Wall plate of an outdoor car charger: it holds the supply wiring and carries a slide-in electronics module and a cover. 100,000 a year. Datum: wall (z), centre line (x), y up.
- Wall screws 4.8 mm: x ±62.5, y 53 and 213.
- Five terminals 12 x 22 x 18, wire ends at y 109, pitch 18; touch guard over them 94.4 x 70, centre y 136.5, top z 26.
- Module: back at z 29; lugs to x ±82, z 29.3 to 32.5, 11 long from y 76, 112, 148, 184. They enter 14 higher. The lug from y 148 on the +x side has a 4.5 mm padlock hole at x 77.5, y 153.5.
- Plug pull on the lowest lug pair: 71 N outward, 71 N down.
- Cables 8 to 22 mm: from above at x 0, ±36; from below at x 0. Clamp screws 3.5 mm, 18 either side, y 44.5 and 239.5.
- Cover, inner faces at y 254 above and y 4.3 below: slots at x ±40, z 74; catch holes x ±20.8 and M3 screw x 0, z 34, underneath. The screw turns into an M3 insert, 4 long, set hot in a 4 mm hole in the plate.
- Tag, 18 diameter: (-50, 67, 27).
- Rain must drain; air must pass.

Lugs that slide down need eight hooks, each an undercut. In polycarbonate V0, injection moulded, a window under every hook lets the tool form its roof from the wall side, so the hooks need no slides. The roofs leave 0.3 mm over the lugs. A stop rib ends the travel, and a flared side wall steers each lug in. The lowest pair carries 35 N a hook, on a 2.5 mm roof held by the stop rib and the side wall.

Walls are 2.5 mm, with 2 degrees of draft on the deep sides. Shallow pockets locate the terminals. Two snap hooks and four stops hold the touch guard.

Cable holes are 24 mm, and pairs of ribs under the clamps give the cable something to bite on. Two pegs on the top edge carry the cover. Below, two slit arms with barbs form its catches beside the screw boss. Slots in the floor drain water, and openings in the slanted sides pass air.

The model, in CadQuery:

```python
"""Tray."""

from math import cos, radians, sin, tan
import cadquery as cq

DRAFT = 0.6
SIDE_DRAFT = 2
REACH = 30
PILOT = 2.9
WIDTH, HEIGHT, WALL = 193, 256, 2.5
FACET_HALF, SHOULDER_Y, SHOULDER_R = 64, 244.5, 20
HIP, HIP_END, HIP_R = (94, 64), (78, 39), 36
TOP_Z = 80
EDGE_Z = 60
LEAN = 7
SWEEP = 29.5
KEEL_Y, KEEL_ANGLE, BELLY_R, CHIN_R = -7.5, 34.5, 45, 28
SLIT_Y = 152
HANG_Y = 254
PEGS = [(-40, 74), (40, 74)]
LATCH_Z = 34
CATCH_X = 20.8
BARB_Y, ARM_SLOTS, ARM_ROOT = 6.7, (17, 28.5), 10  # the barbs enter the cover by 1.6
MOUTH = (0, 20.5, 87.5)
SOCKET_TILT = 45
BACK_Z = 29
RIM_Z = 48
WALL_HOLES = [(s * 125 / 2, 133 + t * 160 / 2) for s in (-1, 1) for t in (-1, 1)]
PITCH = 18
POLES = {name: (k - 2) * PITCH for k, name in enumerate(("PE", "N", "L1", "L2", "L3"))}
TERMINAL_Y = 109
TERMINAL_W = 12
TERMINAL_L = 22
HOOKS, HOOK_L, LUG_X, LUG_T = [76 + 36 * k for k in range(4)], 11, 82, 3.2
PADLOCK = (77.5, HOOKS[2] + HOOK_L / 2)
ENTRY_D = 24
ENTRY_Y = 32
ENTRY_Z = 13.2
TOP_ENTRIES = (-36, 0, 36)
TOP_ENTRY_Z = 15.7
CLAMPS = [(44.5, ENTRY_Z, (0,)), (239.5, TOP_ENTRY_Z, TOP_ENTRIES)]
SEAT = 10.2
RELIEF_HALF = 18
BOSS_RISE = 1.6
SHROUD_Y = 136.5
SHROUD_L = 70
TAG = (-50, 67)
TAG_Z = 27
TRAY_INSET, TRAY_DROP, TRAY_KEEL, TRAY_FLOOR, TRAY_SILL = 1.2, 2.2, 2.9, 71, 39


def slope(angle):
    return tan(radians(angle))


XY, XZ, YZ = cq.Plane.XY(), cq.Plane.XZ(), cq.Plane.YZ()
FACET = cq.Plane(cq.Location((0, SLIT_Y, TOP_Z + (HEIGHT - SLIT_Y) * slope(LEAN)), (-LEAN, 0, 0)))
FLANK = cq.Plane(cq.Location((FACET_HALF, 0, TOP_Z), (0, SWEEP, 0)))
KEEL = cq.Plane(cq.Location((0, KEEL_Y, EDGE_Z), (90 - DRAFT, 0, KEEL_ANGLE)))
SOCKET = cq.Plane(cq.Location(MOUTH, (SOCKET_TILT, 0, 0)))
CROWN_Y = HEIGHT + (TOP_Z - EDGE_Z) * slope(SIDE_DRAFT)
ROOF_Y = CROWN_Y - TRAY_INSET - TRAY_DROP - (EDGE_Z - TOP_ENTRY_Z) * slope(SIDE_DRAFT)
ROOF = cq.Plane(cq.Location((0, ROOF_Y, TOP_ENTRY_Z), (-90 - SIDE_DRAFT, 0, 0)))


def disc(d):
    return cq.Workplane().circle(d / 2)


def rect(w, h):
    return cq.Workplane().rect(w, h)


def slot(w, length):
    return cq.Workplane().slot2D(length, w, 90)


def shape(*corners):
    """A polygon, anticlockwise; a third number rounds that corner."""
    sketch = cq.Sketch().face(cq.Wire.makePolygon([cq.Vector(*c[:2]) for c in corners], close=True))
    for x, y, r in (c for c in corners if len(c) > 2):
        sketch = sketch.vertices(cq.selectors.NearestToPointSelector((x, y, 0))).fillet(r).reset()
    return cq.Workplane().placeSketch(sketch)


def both_sides(*right):
    return shape(*right, *[(-c[0], *c[1:]) for c in right[::-1] if c[0]])


def arch(r, centre):
    """A round top on drafted sides, standing on y = 0."""
    x, y = r * cos(radians(SIDE_DRAFT)), centre + r * sin(radians(SIDE_DRAFT))
    foot = x + y * slope(SIDE_DRAFT)
    return (
        cq.Workplane()
        .moveTo(foot, 0)
        .lineTo(x, y)
        .threePointArc((0, centre + r), (-x, y))
        .lineTo(-foot, 0)
        .close()
    )


def pad(sketch, start, end, at=((0, 0),), draft=DRAFT, on=XY):
    """Extrudes the sketch from one height over a plane to another, narrowing by the draft, at each place."""
    body = sketch.extrude(abs(end - start), taper=draft)
    if end < start:
        body = body.mirror("XY")
    solid = body.solids().val()
    places = [on.location * cq.Location((x, y, start)) for x, y in at]
    return cq.Workplane().newObject([solid.moved(place) for place in places]).combine()


def trim(part, plane, inset=0):
    """Cuts away all that does not lie so far under the plane."""
    return part.cut(cq.Workplane(plane).workplane(offset=-inset).box(600, 600, 300, centered=(True, True, False)))


def keel_y(x, inset):
    return KEEL_Y + abs(x) * slope(KEEL_ANGLE) + inset / cos(radians(KEEL_ANGLE))


def row(y):
    return [(x, y) for x in POLES.values()]


def outline():
    return both_sides((0, -20), HIP_END, (*HIP, HIP_R), (WIDTH / 2, SHOULDER_Y, SHOULDER_R), (FACET_HALF, CROWN_Y))


def shield(inset):
    """All that lies so far under the cover's skin: facet, flanks, chins and nose."""
    half = pad(rect(110, 300), -5, 125, [(55, 120)], 0)
    for plane in (FACET, FLANK, KEEL, SOCKET):
        half = trim(half, plane, inset)
    chin = cq.selectors.ParallelDirSelector(FLANK.zDir.cross(KEEL.zDir))
    return half.edges(chin).fillet(CHIN_R - inset).mirror("YZ", union=True)


def tray_form(inset):
    top = EDGE_Z + (TRAY_INSET + inset) / slope(SIDE_DRAFT)  # the height where the drafted sides reach the outline
    keel = TRAY_KEEL - TRAY_INSET
    belly = both_sides((0, keel_y(0, keel), BELLY_R - keel), (120, keel_y(120, keel)), (120, 300))
    form = pad(outline(), top, inset, [(0, -TRAY_DROP)], SIDE_DRAFT).intersect(pad(belly, top, inset, draft=SIDE_DRAFT))
    for s in (-1, 1):
        form = trim(form, cq.Plane((s * TRAY_FLOOR, 0, 0), (0, 1, 0), (s, 0, -1)), inset)
    return form


BELLY_Y = keel_y(0, BELLY_R - (EDGE_Z - LATCH_Z) * slope(DRAFT)) - BELLY_R

# Windows under the hooks, side vents and drains: all formed from the wall side.
roof = BACK_Z + LUG_T + 0.6
window = (
    pad(rect(20, 20), 0, roof + 1.7, [(LUG_X - 9.3, 9.65)])
    .intersect(pad(rect(20, 20), 0, RIM_Z, [(LUG_X - 0.7, HOOK_L - 8.2)], 3))  # the two sides where the mould shuts off
    .cut(pad(shape((-2, roof), (HOOK_L - 3, roof), (HOOK_L + 2, roof + 3), (-2, roof + 3)), 60, 100, draft=0, on=YZ))  # the hook's roof and its lead-in
    .mirror("YZ", union=True)
)
vents = pad(shape((75, -8), (87, -4), (87, 4), (75, 8)), 0, 22, [(0, y + 23) for y in HOOKS], 3).mirror("YZ", union=True)
drains = [(x, keel_y(x, 28)) for x in range(28, 65, 6)] + [(x, keel_y(x, 8)) for x in (20, 25, 30)]
tray_openings = [
    *[window.translate((0, y, 0)) for y in HOOKS],
    vents,
    pad(rect(3, 11), 0, 26.1, [(s * 46.5, 138) for s in (-1, 1)]),
    pad(slot(2.5, 12), 0, WALL, [(s * x, y) for s in (-1, 1) for x, y in drains], 3),
    pad(disc(20), 0, TAG_Z - 2, [TAG], SIDE_DRAFT),
    pad(rect(18, 4), 0, WALL, [(0, ENTRY_Y + WALL + 2)], 0),
    pad(arch(ENTRY_Z + 0.1, ENTRY_Z), 0, -ENTRY_Y, draft=0, on=XZ),
]
top_entries = [pad(disc(ENTRY_D + 2.7), REACH, -WALL - 1, [(x, 0) for x in TOP_ENTRIES], 2.5, ROOF)]
bottom_entry = [
    pad(disc(ENTRY_D), REACH, -ENTRY_Y - WALL - 0.2, [(0, ENTRY_Z)], 0, XZ),
    pad(disc(4), 0, -13, [(0, LATCH_Z)], 0, XZ),
]

hook_top, sill = BACK_Z + LUG_T + 0.6 + WALL, BACK_Z - 0.2
keel_wall = cq.Plane(cq.Location((41.5, keel_y(41.5, 25), 0), (0, 0, KEEL_ANGLE)))
flare = shape((-0.2, -1.2), (3.2, -1.2), (3.2, 9.5), (4.4, 16.5), (1.6, 16.5), (-0.2, 9.5))
snap = shape((46.2, 26.1), (48, 26.1), (48, 28.4), (47.6, 28.4), (46.2, 26.6))
side = (
    pad(rect(2.2, 190), 0, sill, [(TRAY_FLOOR - 2, 130)])  # the module slides on this wall
    .union(pad(rect(66, 2.2), 0, sill - 4, on=keel_wall))
    .union(pad(rect(28, 2.8), 0, hook_top, [(LUG_X + 5, y - 0.9) for y in HOOKS]))  # stop rib
    .union(pad(rect(6, 2.8), 0, sill, [(TRAY_FLOOR + 1, y - 0.9) for y in HOOKS]))
    .union(pad(rect(14, 2.4), 0, hook_top, [(LUG_X + 9, y + HOOK_L - 1.4) for y in HOOKS]))
    .union(pad(flare, 0, hook_top, [(LUG_X, y) for y in HOOKS]))  # its flare steers the lug before the module's contact pins enter the spring contacts on the terminals
    .union(pad(rect(10.5, HOOK_L), hook_top - WALL, hook_top, [(LUG_X - 3.3, y + HOOK_L / 2 - 0.8) for y in HOOKS], 0))
    .union(pad(rect(2.4, 10), 0, 28.4, [(48.5, 138)]))  # snap hook for the shroud
    .union(pad(snap, -133.5, -142.5, draft=0, on=XZ))
)

bosses = {z + BOSS_RISE: sorted({(x + s * RELIEF_HALF, y) for x in entries for s in (-1, 1)}) for y, z, entries in CLAMPS}
inside = pad(arch(ENTRY_Z + 2.3, ENTRY_Z), 0, -ENTRY_Y - 2 * WALL, draft=0, on=XZ)  # cable channel
inside = trim(inside, cq.Plane((0, ENTRY_Y + WALL, ENTRY_Z), (1, 0, 0), (0, 1, slope(DRAFT))))
inside = inside.union(side).union(side.mirror("YZ"))
for y, z, entries in CLAMPS:
    inside = inside.union(pad(disc(7.5), 0, z + BOSS_RISE, bosses[z + BOSS_RISE]))
    inside = inside.union(pad(rect(20, 1.5), 0, z - SEAT, [(x, y + s * 3) for x in entries for s in (-1, 1)]))
shroud_pins = [(s * 43, SHROUD_Y + t * (SHROUD_L / 2 + 1.2)) for s in (-1, 1) for t in (-1, 1)]
inside = (
    inside.union(pad(disc(24), 0, TAG_Z, [TAG], SIDE_DRAFT))  # lifts the site tag to the module's reading coil
    .union(pad(rect(3.6, 2), 0, 6, shroud_pins))  # locate the shroud
    .union(pad(rect(TERMINAL_W + 4.2, TERMINAL_L + 5), 0, 9, row(TERMINAL_Y + TERMINAL_L / 2)))
    .union(pad(arch(4, LATCH_Z - 27.5), -5, -10.8, [(0, 27.5)], 0, XZ))
    .intersect(tray_form(WALL / 2))
)

tray = (
    tray_form(0)
    .cut(tray_form(WALL))
    .cut(pad(rect(160, 124), 110, TRAY_SILL, draft=SIDE_DRAFT))
    .intersect(shield(WALL + 0.2))
    .union(inside)
    .cut(pad(rect(TERMINAL_W + 0.5, TERMINAL_L + 0.9), 9, WALL, row(TERMINAL_Y + TERMINAL_L / 2)))
    .cut(pad(rect(9, 6), 9, 5, row(TERMINAL_Y)))
    .cut(pad(rect(11, 6), 9, 3.7, row(TERMINAL_Y + TERMINAL_L)))
)
for z, spots in bosses.items():
    tray = tray.cut(pad(disc(PILOT), z, 0, spots))
tray = (
    tray.cut(pad(disc(5.5), 0, WALL, WALL_HOLES, 0))
    .cut(pad(disc(4.5), hook_top, BACK_Z, [PADLOCK], 0))
    .union(pad(both_sides((5, -1.3, 0.5), (5, 1.3, 0.5)), 1.5 - HANG_Y, 0.2 - HEIGHT, PEGS, 3, XZ))
    .union(pad(disc(8), -7, -BELLY_Y - WALL, [(0, LATCH_Z)], 0, XZ))
)

# catch arms with their barbs, which the release tool's two prongs press in
barb_profile = (
    cq.Workplane("YZ", origin=(CATCH_X - 2.3, BARB_Y, LATCH_Z))
    .polyline([(0, -2.3), (4.6, -2.3), (4.6, 2.2), (2.4, 2.2), (0, -1.5)])
    .close()
)
barb = cq.Workplane(obj=cq.Solid.extrudeLinear(barb_profile.val(), [], cq.Vector(1, 0.56, 0).normalized() * 5.3))
tray = (
    tray.cut(pad(rect(2.4, 16), TRAY_SILL, ARM_ROOT, [(s * x, 14) for s in (-1, 1) for x in ARM_SLOTS]))
    .cut(pad(rect(ARM_SLOTS[1] - ARM_SLOTS[0], 16), TRAY_SILL, LATCH_Z + 2.2, [(s * sum(ARM_SLOTS) / 2, 14) for s in (-1, 1)]))
    .union(barb)
    .union(barb.mirror("YZ"))
)
for opening in tray_openings + top_entries + bottom_entry:
    tray = tray.cut(opening)

result = tray
```
